A tailless drone is kept straight by upright fins on its wing tips; this is the right-hand one, 120 a year. It needs at least 0.035 m² of side area, may reach 20 mm outboard of the tip rib and 100 mm below the wing, and must come off for repair. The tip's chord is 141.5 mm inside the wing's 1 mm skins. From its leading edge, on the chord line, the rib offers 3 mm pins at 17 and 90.6 mm, which stand out 8 mm, and M4 threads at 34 and 73.6 mm. At 108.7 mm the end of a 2 mm hinge wire comes 3.2 mm through and must not creep out. A gust at 30 m/s pushes sideways with about 22 N, centred some 100 mm above the wing.

The fin is 346 mm high, from 75 mm below the wing plane to 271 mm above. With a chord of 158 mm at the wing and 95 mm near the top, it has about 0.041 m². It reaches 12 mm outboard.

It is a curved, hollow shape that blends into the wing's section, so sintered PA12 avoids a pair of moulds. Its skins are about 1 mm thick. Above the wing they are about 9 mm apart and 110 mm long: 2.2 N m puts some 240 N in each, or 2 N/mm². A 1.4 mm web, which leans back with the fin, stiffens the upper hollow.

The pins enter 3.3 mm holes and take the shear; two M4 screws, with sunk heads, hold the fin on. A blind 4.5 mm recess shuts the hinge wire in. The openings that let the powder out lie in the joint face, where the rib covers them.

The part in CadQuery (millimetres):

```python
"""Right winglet, in the drone's axes: X = 0 on its centreline, Z = 0 on the floor, the nose toward -Y.
The leading edge of the tip's chord lies at (-1488, 236.7, 263). The left winglet is built first, then mirrored."""

import math
import cadquery as cq

WING_Z = 263                                # chord plane and thrust line above the floor
ROOT_X, TIP_X = 260, 1488                   # wing joint and winglet joint
LE_Y, LE_SWEEP = -235, 0.317                # leading edge: on the centreline, and mm back a mm of span (17.6 deg)
TE_Y, TE_SWEEP = 94, 0.191
THICKNESS = 0.093                           # aerofoil inside the skins, 8 % thick
CAMBER_ROOT, CAMBER_TIP = 21, 3             # slightly reflexed mean line; the wing has no twist, and is trimmed by the shape of its elevons
WING_WALL = 1
SEAM = 0.1
HINGE_LINE = 0.765
PRINT_WALL = 0.9
WINGLET_X, WINGLET_T, WINGLET_WEB = 1494, 0.075, 1.6
WINGLET = [(188, 380, 398), (190, 366, 408), (195, 348, 415), (202, 329, 416), (WING_Z - 4, 229, 386), (WING_Z + 4, 229, 387),   # z, leading and trailing edge
           (490, 383, 478), (505, 394, 484), (516, 405, 488), (524, 417, 489), (530, 431, 484), (533, 444, 475), (534, 454, 466)]
WINGLET_PINS, WINGLET_SCREWS, WINGLET_DRAINS = (0.12, 0.64), (0.24, 0.52), (0.33, 0.43)   # parts of the tip chord
CLEAR = {2.2: 2.5, 2.5: 2.9, 3: 3.4, 4: 4.5, 5: 5.5}                                  # clearance holes


def leading(x):
    return LE_Y + LE_SWEEP * abs(x)


def trailing(x):
    return TE_Y + TE_SWEEP * abs(x)


def chord(x):
    return trailing(x) - leading(x)


def aerofoil(x, s, side):
    """Height of the wing's inside above (side 1) or below (-1) the chord plane, at the part s of the chord."""
    camber = CAMBER_ROOT + (CAMBER_TIP - CAMBER_ROOT) * (abs(x) - ROOT_X) / (TIP_X - ROOT_X)
    return (1 - s) * (chord(x) * THICKNESS * math.sqrt(s) * (1 + 0.35 * s) + side * camber * s * (0.8 - s))


def curve(points):
    return cq.Edge.makeSpline(points, parameters=list(range(len(points))))


def chord_line(x, s):
    return leading(x) + s * chord(x)


def wing_curve(x, side, offset):
    """Half an aerofoil, offset outward from the inside of the skin."""
    points = []
    for k in range(21):
        s = (1 - math.cos(math.pi * k / 20)) / 2
        slope = (aerofoil(x, s + 1e-4, side) - aerofoil(x, s - 1e-4, side)) / (2e-4 * chord(x)) if 0 < k < 20 else 0
        size = math.hypot(1.05 * slope, 1)
        normal = (-1.05 * slope / size, 1 / size)
        edges = {0: (-1.05, 0), 1: (normal[0] * 1.25, normal[1] * 1.25), 19: (0.65 * (1 - s) * chord(x), 0.95), 20: (0.85, 0)}      # the sheet stays full round both edges
        dy, dz = edges.get(k, normal)
        points.append(cq.Vector(x, chord_line(x, s) + offset * dy, WING_Z + side * (aerofoil(x, s, side) + offset * dz)))
    return points


def rib_plane(x):
    return cq.Workplane("YZ", origin=(x, 0, WING_Z))


TIP_PINS, TIP_SCREWS, TIP_DRAINS = ([(chord_line(TIP_X, s), 0) for s in parts] for parts in (WINGLET_PINS, WINGLET_SCREWS, WINGLET_DRAINS))


def winglet_section(z, front, back, wall=0):
    length, half = back - front, []
    for k in range(11):
        s = (1 - math.cos(math.pi * k / 10)) / 2
        half.append((front + s * length, length * WINGLET_T * 1.155 * math.sqrt(s) * (1 - s) * (1 + 0.35 * s) * (160 / length) ** 0.35 * 0.92 + 0.55 * math.sqrt(s)))
    if wall:
        half = [(y, h - wall) for y, h in half[2:8]]
    right, left = ([cq.Vector(WINGLET_X + way * h, y, z) for y, h in half] for way in (1, -1))
    if wall:
        return cq.Wire.assembleEdges([curve(right), cq.Edge.makeLine(right[-1], left[-1]), curve(left[::-1]), cq.Edge.makeLine(left[0], right[0])])
    return cq.Wire.assembleEdges([curve([*left[:0:-1], *right]), cq.Edge.makeLine(right[-1], left[-1])])


def winglet_hollow(near, far, start):
    """Between two rows of WINGLET, from the height start to the far row."""
    (z0, *a), (z1, *b) = WINGLET[near], WINGLET[far]
    sections = [winglet_section(z, *(p + (q - p) * (z - z0) / (z1 - z0) for p, q in zip(a, b)), PRINT_WALL + SEAM) for z in (start, z1)]
    return cq.Workplane(obj=cq.Solid.makeLoft(sections, True))


def make_left_winglet():
    root = cq.Wire.assembleEdges([curve(wing_curve(TIP_X, side, WING_WALL)) for side in (1, -1)])
    z1, *high = WINGLET[6]
    foot, head = TIP_DRAINS[0], (0.6 * high[0] + 0.4 * high[1], z1 + 5 - WING_Z)
    web = [foot, (foot[0] + WINGLET_WEB, 0), (head[0] + WINGLET_WEB, head[1]), head]

    fin = cq.Workplane(obj=cq.Solid.makeLoft([winglet_section(*row) for row in WINGLET], True))
    fin = fin.union(cq.Workplane(obj=cq.Solid.extrudeLinear(root, [], cq.Vector(WINGLET_X - TIP_X, 0, 0))))
    fin = fin.cut(winglet_hollow(5, 6, WING_Z + 10).cut(rib_plane(TIP_X - 12).polyline(web).close().extrude(30)))
    fin = fin.cut(winglet_hollow(4, 3, WING_Z - 10))

    # ways out for the powder, shut by the tip rib
    fin = fin.cut(rib_plane(TIP_X).pushPoints(TIP_DRAINS).rect(7, 6).extrude(WINGLET_X + 2 - TIP_X))
    fin = fin.cut(rib_plane(WINGLET_X - 2.5).pushPoints(TIP_DRAINS).rect(7, 28).extrude(4.5))

    fin = fin.cut(rib_plane(TIP_X).pushPoints(TIP_PINS).circle(3.3 / 2).extrude(8.7))
    fin = fin.cut(rib_plane(TIP_X).center(chord_line(TIP_X + 2, HINGE_LINE), 0).circle(4.5 / 2).extrude(3.7))                # shuts the hinge wire in
    fin = fin.cut(rib_plane(TIP_X).pushPoints(TIP_SCREWS).circle(CLEAR[4] / 2).extrude(14))
    return fin.cut(rib_plane(TIP_X + 6).pushPoints(TIP_SCREWS).circle(8.2 / 2).extrude(8))


result = make_left_winglet().mirror("YZ")
```
